- Ceiling of a clean bench's chamber. It guards the filter's pleats, spreads air falling at 0.46 m/s on average, and carries two lamps.
- Datum: ceiling centre, underside of the carrying tabs.
- Eight tabs take M4 screws with 8 mm heads at x = ±210 and ±630, y = ±245.8 mm. The ceiling comes down at each filter change; the screws should stay in.
- The tabs belong to long walls with faces at y = ±255.6 and ±256.8 mm. Between tabs these walls end at z = 2.7 mm.
- Free room: x ±670, y ±272, z up to 12 mm.
- Lamps hang below at y = -200 and 0 mm, on M4 screws at x = ±350 mm, with 14 mm cable bushings at x = 420 mm. Together they weigh 0.77 kg.
- An M4 earth stud is at (481, 70) mm, a 20 mm square cable mount at (559, 0) mm.
- UV-C light, 70% ethanol, 10 to 35 °C.
- 400 a year.

Several hundred equal slots suit a turret punch, which makes them all with one tool. The tray is 1.21 mm stainless 304, then folded and passivated. Bare stainless leaves no slot edges to coat, and it stands ethanol and UV-C.

Slots of 50 x 4 mm at 18 x 60 mm pitch cover the ceiling up to plain margins and leave out the places round holes and the cable mount. They open 16% of the sheet, so air passes at 0.46 / 0.16 = 2.9 m/s. That is about 0.6 x 2.9² = 5 Pa of velocity pressure.

The rims stand 10 mm high. The long ones lie 0.5 mm outside the walls and cover the gap under their edges. The end rims stop 7.8 mm short of the walls, so the tray can rise between them.

Each screw has a keyhole: 9.5 mm for the head, then a 4.5 mm slot. With the screws loosened, the tray slides 6.5 mm and drops off. Its length of 1325 mm leaves 7.5 mm at each end for that slide, and air washes the side walls there.

The part in build123d (millimetres):

```python
"""Diffuser. A shallow tray whose long rims lie outside the air box; the gaps at its ends wash the liners with air.
z = 0 is the sheet's underside, 1.21 below the underside of the carrying tabs."""

from build123d import *

D = 590
T, T_TOP, T_CLIP, T_PLATE = 1.21, 1.52, 1.9, 4.76  # stock sheet: 18, 16 and 14 gauge, 3/16 inch
BEND_R = {T: 1.5, T_TOP: 1.6, T_CLIP: 2, T_PLATE: 5}  # inside radii
CLEAR = {3: 3.4, 4: 4.5, 5: 5.5, 6: 6.6}  # clearance holes
GROMMET_HOLE = 14
CHAMBER_X = 670
IN_Y = D / 2 - T
JAMB = 37
BOX_Y = IN_Y - JAMB  # outer faces of the air box
DIFFUSER_SCREWS = [(x, sy * (BOX_Y - 11)) for sy in (-1, 1) for x in (-630, -210, 210, 630)]
PERF, PERF_PITCH, PERF_COUNT = (50, 4), (18, 60), (73, 8)  # 18% open within the grid, 16% over the whole sheet
LED_Y = -200
LAMP_SCREWS = [(x, y) for y in (LED_Y, 0) for x in (-350, 350)]
LAMP_LEADS = [(420, LED_Y), (420, 0)]
KEYHOLE, KEYHOLE_L = 9.5, 6.5  # the diffuser hangs on its loosened screws, and slides off them to the right
DIFFUSER, DIFFUSER_RIM, DIFFUSER_CORNER = (2 * CHAMBER_X - 15, 2 * (BOX_Y + T + 0.5)), 10, 8
DIFFUSER_STUD, DIFFUSER_TIE = (481, 70), (559, 0)
DIFFUSER_HOLES = [(KEYHOLE, [(x - KEYHOLE_L, y) for x, y in DIFFUSER_SCREWS]), (CLEAR[4], LAMP_SCREWS), (GROMMET_HOLE, LAMP_LEADS), (4, [DIFFUSER_STUD])]
UP = (Align.CENTER, Align.CENTER, Align.MIN)


def folded(points, length, t=T, plane=Plane.XY):
    """Sheet bent along a centre line, as long to either side of the line's plane."""
    with BuildPart() as sheet:
        with BuildSketch(plane):
            with BuildLine():
                FilletPolyline(*points, radius=BEND_R[t] + t / 2)
            trace(line_width=t)
        extrude(amount=length / 2, both=True)
    return sheet.part


def pan(length, width, height, short=0.5, t=T, sides="xy", shut=False):
    """A plate on z = 0 with its edges bent up. The bends end `short` before the corners; `shut` walls run on and meet for welding."""
    bend = BEND_R[t] + t
    flat_x, flat_y = length - 2 * bend * ("x" in sides), width - 2 * bend * ("y" in sides)
    with BuildPart() as sheet:
        Box(flat_x, flat_y, t, align=UP)
        for side, size, span, plane in ("x", length, flat_y, Plane.XZ), ("y", width, flat_x, Plane.YZ):
            if side in sides:
                edge = (size - t) / 2
                add(folded([(-edge, height), (-edge, t / 2), (edge, t / 2), (edge, height)], span - 2 * short, t, plane))
        if shut:
            with BuildSketch(Plane.XY.offset(bend)):
                Rectangle(length, width)
                Rectangle(length - 2 * t, width - 2 * t, mode=Mode.SUBTRACT)
                with GridLocations(length - t, width - t, 2, 2):
                    Rectangle(t + 0.4, t + 0.4, mode=Mode.SUBTRACT)
            extrude(amount=height - bend)
    return sheet.part


def perforation():
    """Places of the diffuser's slots, row by row; the sheet stays plain round its holes and its tie mount."""
    plain = [(DIFFUSER_TIE, 10), *[(at, 4) for at in DIFFUSER_SCREWS], *[(at, d / 2) for d, places in DIFFUSER_HOLES for at in places]]
    grid = sorted((place.position.Y, place.position.X) for place in GridLocations(*PERF_PITCH, *PERF_COUNT).local_locations)
    return [(x, y) for y, x in grid if all(abs(x - a) > r + PERF[1] + 2 or abs(y - b) > r + PERF[0] / 2 + 2 for (a, b), r in plain)]


def diffuser_tray():
    return pan(*DIFFUSER, DIFFUSER_RIM, short=DIFFUSER_CORNER)


with BuildPart() as diffuser:
    add(diffuser_tray())
    with BuildSketch():
        with Locations(*perforation()):
            SlotOverall(*PERF, rotation=90)
        for d, places in DIFFUSER_HOLES:
            with Locations(*places):
                Circle(d / 2)
        with Locations(*[(x - KEYHOLE_L / 2, y) for x, y in DIFFUSER_SCREWS]):
            SlotCenterToCenter(KEYHOLE_L, CLEAR[4])
    extrude(amount=T, mode=Mode.SUBTRACT, clean=False)

result = diffuser.part
```
